- Two of these carry the lift unit of a wafer robot, one on each side of its motor. Datum: lift screw's axis and the bottom plate's upper face; the column's axis is at x = −103. Sizes are for the leg at +y.
- Above: the lift housing's seat, 105 mm up, with two M4 screws from above at (±13, 35).
- Below: two M4 threads in the bottom plate at (±13, 46.5), reached from above. Their cap screws have washers of 9 x 0.8 mm.
- The housing must be free to shift 0.7 mm each way before these are tightened.
- Motor between the legs: 57 mm square. On one side its leads come out at x = 0, 27 and 47 mm up, and must pass.
- Load: 1,350 N up or down, shared by both legs.
- Room: the cover's inside radius is 135 mm about the column.
- Dry cleanroom air; 600 a year.

The leg must stand beside the motor and still be screwed down from above, so it gets a toe that points away from the motor. I mill it from 6061-T6 flat bar, with both ends in one pass of the outline, so that they are parallel. For the housing to stand upright, the two legs must also be equally tall: the height of 105 mm is held within a band of 0.02 mm, which tilts the housing by 0.02 / 70 at most, or 0.3 mm per metre.

- The upright is 40 mm wide and 10 mm thick. Its inner face is 1.5 mm from the motor.
- A window of 22 x 69 mm lets the leads through. It leaves two posts of 9 x 10 mm, which carry 675 / 180 = 3.8 N/mm² of direct stress. An upward pull can also bend them, as the toe's screws hold 11.5 mm outside their middle: up to 675 x 11.5 / 300 = 26 N/mm², so 30 in all, against a yield of 240. Both legs have the window, so one part serves either side.
- The toe is 8 mm thick. When the screw pulls up, 675 N acts 6.5 mm from the toe's root: 4,390 / 427 = 10 N/mm².
- Its holes are 5.5 mm for M4 screws, which gives 0.75 mm of shift each way. The washers must not be left out: at full shift a 7 mm head alone has no seat on one side.
- The head has two M4 threads, 11.5 mm deep.

The model, in build123d:

```python
"""Lift leg. It comes and goes with the lift unit, and its toe is screwed down from above.

The origin is under the middle of the upright, 35 mm in y from the lift screw's axis."""

from build123d import *

UP = (0, 0, 1)
RIGHT = (1, 0, 0)
PITCH = {3: 0.5, 4: 0.7, 5: 0.8, 6: 1.0, 8: 1.25, 30: 1.5}  # metric threads, coarse up to M8
LEAD_IN = 0.4


def pair_of(x, y):
    return [(-x, y), (x, y)]


def across(width, middle=0):
    return middle - width / 2, middle + width / 2


BASE_T = 13
BOTTOM_T = 12
DECK_Z = BASE_T + BOTTOM_T
MOTOR_Z = 130
LEG_W = 40
LEG_T = 10
LEG_PITCH = 26
LEG_TOE, LEG_TOE_T, LEG_TOE_SCREW, LEG_TOE_HOLE = 12, 8, 11.5, 5.5  # the holes leave the lift unit 0.75 each way to find the nut's line
LOW, HIGH = (Align.CENTER, Align.CENTER, Align.MIN), (Align.CENTER, Align.CENTER, Align.MAX)
CUT = Mode.SUBTRACT


def facing(point, way):
    """A place whose z axis looks along way."""
    return Location(Plane(origin=point, x_dir=RIGHT if abs(way[2]) == 1 else Vector(UP).cross(Vector(way)), z_dir=way))


def on_z(points, z, way=UP, about=(0, 0)):
    return [facing((x + about[0], y + about[1], z), way) for x, y in points]


def disc(d, z0, z1, at=((0, 0),), mode=Mode.ADD):
    with Locations(*on_z(at, z0)):
        Cylinder(d / 2, z1 - z0, align=LOW, mode=mode)


def bore(d, z0, z1, at=((0, 0),)):
    disc(d, z0, z1, at, CUT)


def block(xs, ys, zs, mode=Mode.ADD):
    with Locations((sum(xs) / 2, sum(ys) / 2, sum(zs) / 2)):
        Box(*(abs(b - a) for a, b in (xs, ys, zs)), mode=mode)


def drill(places, d, depth):
    with Locations(*places):
        Cylinder(d / 2, depth, align=HIGH, mode=CUT)


def tap(places, m, depth):
    """A blind thread, with its core hole three pitches deeper."""
    drill(places, m, depth)
    drill(places, m - PITCH[m], depth + 3 * PITCH[m])


height, toe = MOTOR_Z - DECK_Z, LEG_T / 2 + LEG_TOE
with BuildPart() as leg:
    block(across(LEG_W), (-LEG_T / 2, toe), (0, height))
    chamfer(leg.edges().filter_by(Axis.Z), LEAD_IN)
    block(across(LEG_W), (LEG_T / 2, toe), (LEG_TOE_T, height), CUT)
    with BuildSketch(Plane.XZ):  # the motor's leads pass here
        with Locations((0, height / 2)):
            RectangleRounded(22, height - 36, 8)
    extrude(amount=LEG_T, both=True, mode=CUT)
    tap(on_z(pair_of(LEG_PITCH / 2, 0), height), 4, 11.5)
    bore(LEG_TOE_HOLE, 0, LEG_TOE_T, pair_of(LEG_PITCH / 2, LEG_TOE_SCREW))

result = leg.part
```
